- Carries a robot's hip block between its roll servo and a bearing, and hangs from a turning hub.
- Datum: where the hip axes cross; y forward, z up.
- Hub: its spigot, for a 7 mm bore, points down at z 34. It has eight M2 threads on a 26 mm circle, the first at 22.5 degrees. Four 5 mm pin heads on a 16 mm circle, from 45 degrees, reach z 32. The fork is clamped up against a ring at z 34, 30.1 mm inside and 33.5 mm outside; the hub's own face is at z 34.5.
- Servo horn: face at y -72, 28 mm across, 10 mm pilot, eight M2.5 on a 22 mm circle.
- Bearing: 10 mm outside, its flange against a face at y 33.5. The block's own front is at y 27.5.
- A soft pad, 38 x 88 mm, sticks on behind, centred at z -16. The fork should back it but not reach below it.
- Load: the servo can hold 6.3 N m about y. Frequent falls.
- 12 a year.

Two seats more than 100 mm apart must share one axis. A fork screwed together from three plates would depend on its joints, so I bend one U from sheet and ream both seats in line afterwards. 5052 takes the bends at an inner radius of one thickness.

The servo's torque twists the 40 mm wide top. At 3 mm that is 3 x 6300 / (40 x 3²) = 53 MPa of shear, 91 MPa equivalent, where the sheet yields at about 190. At 2 mm it would be 205 MPa. For the same reason no hole lies outside the ring of hub screws.

Those screws are countersunk from below. Four 5.5 mm holes clear the pin heads.

The front cheek tapers to a 13 mm radius round its bearing. The rear one runs on down to z -49, 36 mm wide, as a guard behind the servo and a backing for the pad, with a 22 mm square window.

CAD program (build123d, mm):

```python
"""Hip fork."""

import math
from collections import namedtuple
from functools import cache
from build123d import *

HIP_DROP = 34                               # top of the hip fork to the crossing hip axes
M2_CLEAR = 2.2
M25_CLEAR = 2.7
SUNK_HEAD = {2: 4.48, 2.5: 5.6, 3: 6.72}    # ISO 10642
LEAD_IN = 0.3
LINK = 2.5
THICK = 3
WINDOW_CORNER = 4
Servo = namedtuple("Servo", "size model width length depth nose edge lug_x lug_rows horn horn_circle horn_thread grams holding stall amps speed")
LARGE = Servo("Large", "Dynamixel RX-64", 40.2, 61.1, 41, 13, 1.4, 17, (8, 30), 28, 22, 2.5, 125, 6.3, 4.2, 2.1, 310)
MEDIUM = Servo("Medium", "Dynamixel RX-28", 35.6, 50.6, 35.5, 12, 1, 15, (7, 24), 22, 16, 2, 72, 3.6, 3, 1.5, 410)
HORN_STAND = 4.5
PILOT = 10
SEAT = PILOT - 0.01                         # reamed: the pilot slips in; the bearing is a light press
IDLER_FACE = HORN_STAND + LINK              # seat of the bearing's flange, off the face that carries its axle
HUB_PILOT, HUB_CIRCLE, HUB_THREAD = 7, 26, 2            # its seat in the fork, and its eight screws
DRIVE_PIN_HEAD = (5, 2)
CASE_FACE = LARGE.depth / 2
HORN_FACE = CASE_FACE + HORN_STAND
ROLL_Y = -47                                # middle of the roll servo
ROLL_HORN = ROLL_Y - HORN_FACE
BRIDGE_THICK = 6
BRIDGE_FACE = CASE_FACE + BRIDGE_THICK
FRONT_FACE = BRIDGE_FACE + IDLER_FACE       # outer face of a fork's front cheek
FORK_WIDE, FORK_TIP = 40, 13
PAD_CORNER = 6
TONGUE = 36
HIP_TONGUE = -49
X, Y, Z = Vector(1, 0, 0), Vector(0, 1, 0), Vector(0, 0, 1)


def polar(circle, count, start=45):
    return [(at.position.X, at.position.Y) for at in PolarLocations(circle / 2, count, start).local_locations]


def horn_bolts(servo):
    return polar(servo.horn_circle, 8)


def drive_pins():
    return polar(MEDIUM.horn_circle, 4)


def hub_bolts():
    return polar(HUB_CIRCLE, 8, 22.5)


def moved(points, x=0, y=0):
    return [(u + x, v + y) for u, v in points]


def holes(points, d):
    """Round holes in the open sketch."""
    with Locations(*points):
        Circle(d / 2, mode=Mode.SUBTRACT)


def windows(points, wide, high, corner=WINDOW_CORNER):
    """Rounded windows in the open sketch."""
    with Locations(*points):
        RectangleRounded(wide, high, corner, mode=Mode.SUBTRACT)


def horn_holes(servo, x=0, y=0):
    """Pilot and bolt holes of a horn in the open sketch."""
    holes([(x, y)], SEAT)
    holes(moved(horn_bolts(servo), x, y), M25_CLEAR if servo is LARGE else M2_CLEAR)


def countersink(face, points, d, mouth, depth):
    """Holes with a 90 degree mouth, sunk into the open part from the plane given."""
    with Locations(face), Locations(*points):
        CounterSinkHole(d / 2, mouth / 2, depth, 90)


def seat_lead_in(face, points, depth):
    countersink(face, points, SEAT, PILOT + 2 * LEAD_IN, depth)


def rounded(*corners):
    """A face through corners (x, y) or (x, y, radius)."""
    with BuildSketch() as sketch:
        Polygon(*(c[:2] for c in corners), align=None)
        for x, y, radius in (c for c in corners if len(c) == 3):
            fillet(sketch.vertices().sort_by_distance((x, y, 0))[0], radius)
    face = sketch.face()
    return face if face.normal_at().Z > 0 else -face


def symmetric(*right):
    """A face that is symmetric about y, from the corners of its right half."""
    return rounded(*right, *((-c[0], *c[1:]) for c in reversed(right) if c[0]))


def tangent(point, centre, radius, side):
    """Where a line from the point touches the circle; side 1 turns left from the line of centres."""
    away = Vector(point) - Vector(centre)
    touch = Vector(centre) + away.normalized().rotate(Axis.Z, side * math.degrees(math.acos(radius / away.length))) * radius
    return touch.X, touch.Y


def folded(t, *middle):
    """The section of a sheet along its middle line, each bend with an inner radius of one thickness."""
    points = [Vector(p) for p in middle]
    lefts = [Z.cross(b - a).normalized() for a, b in zip(points, points[1:])]
    sides = {1: [], -1: []}
    for point, before, after in zip(points, lefts[:1] + lefts, lefts + lefts[-1:]):
        turn = before.cross(after).Z
        for side, corners in sides.items():
            at = point + (before + after) * (side * t / 2 / (1 + before.dot(after)))
            corners.append((at.X, at.Y, t if turn * side > 0 else 2 * t) if abs(turn) > 1e-6 else (at.X, at.Y))
    return rounded(*sides[1], *reversed(sides[-1]))


@cache
def make_hip_fork():
    """Hangs on the yaw hub and holds the hip block by its roll horn and idler. The rear cheek runs on as a guard.
    Its top is twisted by the roll servo, 91 MPa at the 6.3 N m that it can hold, and so has no holes outside the hub's ring of screws."""
    rear, front, top, stub = ROLL_HORN - THICK / 2, FRONT_FACE - THICK / 2, HIP_DROP - THICK / 2, HIP_DROP - 12
    half = FORK_WIDE / 2
    with BuildPart() as fork:
        extrude(Plane.YZ * folded(THICK, (rear, stub), (rear, top), (front, top), (front, stub)), half, both=True)
        with BuildSketch(Plane.XZ.offset(-ROLL_HORN)):
            add(symmetric((half, stub), (TONGUE / 2, stub - 6), (TONGUE / 2, HIP_TONGUE, PAD_CORNER)))
            horn_holes(LARGE)
            windows([(0, HIP_TONGUE + 18)], 22, 22)
        extrude(amount=THICK)
        with BuildSketch(Plane.XZ.offset(-FRONT_FACE)):
            add(symmetric((half, stub), tangent((half, stub), (0, 0), FORK_TIP, -1)))
            Circle(FORK_TIP)
        extrude(amount=THICK)
        seat_lead_in(Plane((0, FRONT_FACE, 0), z_dir=Y), [(0, 0)], THICK)
        with Locations((0, 0, HIP_DROP)):
            Hole(HUB_PILOT / 2, THICK)
            with Locations(*drive_pins()):
                Hole((DRIVE_PIN_HEAD[0] + 0.5) / 2, THICK)
        countersink(Plane((0, 0, HIP_DROP - THICK), x_dir=X, z_dir=-Z), hub_bolts(), M2_CLEAR, SUNK_HEAD[HUB_THREAD], THICK)
    return fork.part


result = make_hip_fork()
```
